Two wrist joints of a hand controller must turn without play or drag. In each, this ring sits between the inner rings of two ball bearings and sets their preload when the shaft's nut is tightened.

- Bearings: 10 x 19 x 5 mm, flange 1 mm thick, inner ring 12.9 mm outside.
- Both are pressed up to their flanges into an aluminium housing whose bore is 18.99 mm across and 14 mm long.
- Shaft: 9.99 mm, with a 0.5 mm chamfer at its end, pushed in after both bearings are in place, when the ring can't be seen or reached.
- After pressing, the pair has 0.03 to 0.09 mm of end play, 0.05 as a rule. The preload should take up 0.01 mm more.
- Indoors; the joint warms up with its motor.
- 200 a year.

Inside the housing the bearings leave a gap of 14 - 2 × 4 = 6 mm. The ring has to be shorter than that by the play and the preload, 0.05 + 0.01, so it is 5.94 mm long as drawn. The play differs from pair to pair, so rings are faced to lengths in steps of 0.005 mm and one is picked for each joint. The play shows only once both bearings are pressed in, so they first go in without a ring. Their inner rings are pushed together and measured over their outer faces; that, less their two widths and 0.01 mm, is the ring's length. Then the housing is warmed with them from 20 to 100 °C, which opens its bore by 19 × 0.000012 × 80 = 0.018 mm more than the bearings grow. That is over the 0.01 mm of press, so one bearing slides out without force; pulled out cold by its bore, it could get dents in its races. The ring goes in, and the bearing is pressed home again by its outer ring.

It is turned and reamed from 7075 bar. Aluminium grows with heat as the housing does; a steel ring would not follow. But the bearings' own steel, 2 × 4 mm of the length, doesn't follow either. Aluminium grows by 0.000012 a degree more than steel, so 20 degrees add 8 × 0.000012 × 20 = 0.002 mm to the preload, against 0.003 mm with a steel ring. The housing's bore also eases its press on the outer rings, by 19 × 0.000012 × 20 = 0.005 mm, which gives back play. So the preload doesn't stay steady, and the first joints must be tried for play and drag warm as well as cold.

The ends are 12.9 mm across and touch only the inner rings. After a step of 0.5 mm the body widens to 18.4 mm and nearly fills the housing. So the loose ring can drop by only 0.3 mm, and the shaft finds its bore. That bore is 10.1 mm with a small chamfer at each end.

The model, in build123d:

```python
"""Hub spacer."""

from collections import namedtuple
from functools import cache
from build123d import *

END_PLAY = 0.05
PRELOAD = 0.01
DRAW_IN = END_PLAY + PRELOAD
BAR_T = 10
LUG_W = 16
MAIN_BEARING, ROLL_BEARING = (10, 19, 5, 21, 1, 12.9, 0), (17, 26, 5, 28, 1.1, 19.8, 0)
LUG_BEARING, EYE_BEARING = (7, 19, 6, 22, 1.5, 10.4, 0), (4, 11, 4, 12.5, 1, 6, 0.5)
SPACER_PLAY = 0.3
SPACER_STEP = 0.5
POD_FLOOR = 7
POST_TOP = 38
SHAFT_THREAD = (10, 0.75)
NUT_T = 2.5
HUB_GAP = 2
SlipRing = namedtuple("SlipRing", "d length rotor flats step way")


class Hub(namedtuple("Hub", "bearing span pitch boss stop ring")):
    """A wrist joint: its bearings and the span of their seat, its nut's pitch, the radii of its boss and its stop pin, and its slip ring."""

    @property
    def rim(self):
        return HUB_GAP + self.span

    @property
    def nut(self):
        return self.rim + self.bearing[4] - DRAW_IN

    @property
    def end(self):
        return self.nut + DRAW_IN + NUT_T + 0.7


WRIST_HUB = Hub(MAIN_BEARING, span=14, pitch=SHAFT_THREAD[1], boss=12.5, stop=15, ring=SlipRing(d=6.5, length=13.6, rotor=4.4, flats=2.4, step=1.9, way=6))
ROLL_HUB = Hub(ROLL_BEARING, span=15, pitch=1, boss=15.5, stop=18, ring=SlipRing(d=12.4, length=19.5, rotor=8, flats=4.6, step=-5, way=11.5))
MACHINING = {}  # for each piece: its shape before drilling, and its holes


def done(p):
    MACHINING[p.part] = getattr(p, "blank", p.part), getattr(p, "holes", [])
    return p.part


def outline(points, mode=Mode.ADD):
    area = sum(a[0] * b[1] - b[0] * a[1] for a, b in zip(points, [*points[1:], points[0]]))
    Polygon(*(points if area > 0 else points[::-1]), align=None, mode=mode)


def turned_from(profile):
    """A solid of revolution about z through the (radius, z) corners."""
    with BuildPart() as p:
        with BuildSketch(Plane.XZ):
            outline(profile)
        revolve(axis=Axis.Z)
    return p.part


SPACERS = {"Pivot spacer": (MAIN_BEARING, POST_TOP - POD_FLOOR), "Hub spacer": WRIST_HUB[:2], "Roll spacer": ROLL_HUB[:2], "Lug spacer": (LUG_BEARING, LUG_W), "Eye spacer": (EYE_BEARING, BAR_T)}


def spacer_profile(name):
    """Its ends touch the inner rings only; its body nearly fills the seat, so that the shaft finds its bore. It is of the housings' metal."""
    (bore, d, width, _, lip, inner, more), span = SPACERS[name]
    half = [(bore / 2 + 0.05, 0.2), (bore / 2 + 0.25, 0), (inner / 2, 0), (inner / 2, SPACER_STEP), (d / 2 - SPACER_PLAY, SPACER_STEP)]
    return [*half, *[(r, span - DRAW_IN - 2 * (width - lip + more) - z) for r, z in half[::-1]]]


def spacer(name):
    with BuildPart() as p:
        add(turned_from(spacer_profile(name)))
    return done(p)


@cache
def make_hub_spacer():
    return spacer("Hub spacer")


result = make_hub_spacer()
```
